In a sand-filled high-voltage fuse link, the fuse ribbons are wound on a ceramic core inside a porcelain tube. At each end, this part carries the current from the core's cap to the contact barrel and keeps the core central. Depths below are from the link's end face.

- Current: 20 A for twenty years.
- Core cap: copper, with a flat face at 48.1 mm, 25.6 mm across. Its central 14 mm hole must stay open for sand and a wire.
- Barrel: copper, 43 mm bore, straight from 6 to 31 mm deep. Tools reach inside only through a 28 mm hole in its end.
- Tube: 41 mm bore, starting at 34 mm. The core, with this part already on it, slides through the tube before the barrels go on.
- At one end, a striker 20 mm across later fills the axis to 43.5 mm, and its sealant, 16 mm across, reaches 46.7 mm.
- Assembly is by hand; no lengths may be matched.
- 40,000 a year.

The part must pass a 41 mm bore and then make contact in a 43 mm one. I therefore use a copper strap, blanked, bent to a U and silver-plated, whose legs are spread only after fitting.

While straight, the legs measure 39 mm across. Their edges clear the tube by 0.6 mm, so they slide through. They centre the core only with one leg above the other: it then lies 0.6 mm low, but with the legs side by side it would sink √(20.5² − 19.5²) − 4 = 2.3 mm. The link must therefore lie with one leg uppermost until the feet are brazed. An electrode through the end hole then presses each foot to the barrel, where it is brazed over 8 × 10 mm. The feet lie 10 to 20 mm deep, but any place on the straight wall would serve, so no length has to match.

Each leg is 8 × 0.6 mm. Two carry 20 / (2 × 4.8) = 2.1 A/mm², which is light for copper, and 0.6 mm still bends easily by electrode.

The ring is 25 mm across, so it stays on the cap's flat face for its braze. Its 14 mm hole matches the cap's. The legs stand 37.8 mm apart inside, well clear of the striker.

The part in CadQuery (millimetres):

```python
"""Connector. A ring for the floor of the core cap, with two legs that reach into the barrel. The electrodes press their feet to its wall.

z = 0 is the core cap's flat face, 48.1 mm deep in the link, and Z points out to the link's end face.
"""

import math

import cadquery as cq

BODY_L = 537
BARREL_D = 45
BARREL_L = 33
LENGTH = BODY_L + 2 * BARREL_L
CAP_T = 1
CORE_L = 506
CORE_CAP_T = 0.4
CORE_CAP_HOLE_D = 14
CORE_AT = (LENGTH - CORE_L) / 2
CORE_CAP_AT = CORE_AT - CORE_CAP_T
STRAP_T, STRAP_W, STRAP_R, STRAP_RING_D = 0.6, 8, 1.2, 25
STRAP_X, FOOT_AT, FOOT_L = 19.5, 10, 10
STRAP_H = CORE_CAP_AT - FOOT_AT

spread = True

straight = CORE_CAP_AT - BARREL_L if spread else STRAP_H
bend = STRAP_R + STRAP_T
strap = (
    cq.Workplane("XZ")
    .lineTo(STRAP_X - bend, 0)
    .tangentArcPoint((STRAP_X, bend), relative=False)
    .lineTo(STRAP_X, straight)
    .lineTo(STRAP_X - STRAP_T, straight)
    .lineTo(STRAP_X - STRAP_T, bend)
    .tangentArcPoint((STRAP_X - bend, STRAP_T), relative=False)
    .lineTo(0, STRAP_T)
    .close()
    .extrude(STRAP_W / 2, both=True)
)

if spread:
    outer_r = BARREL_D / 2 - CAP_T
    inner_r = outer_r - STRAP_T
    outer_x = math.sqrt(outer_r**2 - (STRAP_W / 2) ** 2)
    inner_x = math.sqrt(inner_r**2 - (STRAP_W / 2) ** 2)
    leg_end = (
        cq.Workplane("XY")
        .workplane(offset=straight)
        .center(STRAP_X - STRAP_T / 2, 0)
        .rect(STRAP_T, STRAP_W)
    )
    foot = (
        cq.Workplane("XY")
        .workplane(offset=STRAP_H - FOOT_L)
        .moveTo(inner_x, -STRAP_W / 2)
        .lineTo(outer_x, -STRAP_W / 2)
        .threePointArc((outer_r, 0), (outer_x, STRAP_W / 2))
        .lineTo(inner_x, STRAP_W / 2)
        .threePointArc((inner_r, 0), (inner_x, -STRAP_W / 2))
        .close()
    )
    spread_leg = cq.Solid.makeLoft([leg_end.val(), foot.val()])
    strap = strap.union(cq.Workplane(obj=spread_leg)).union(foot.extrude(FOOT_L))

result = (
    strap.mirror("YZ", union=True)
    .union(cq.Workplane("XY").circle(STRAP_RING_D / 2).extrude(STRAP_T))
    .cut(cq.Workplane("XY").circle(CORE_CAP_HOLE_D / 2).extrude(STRAP_H))
)
```
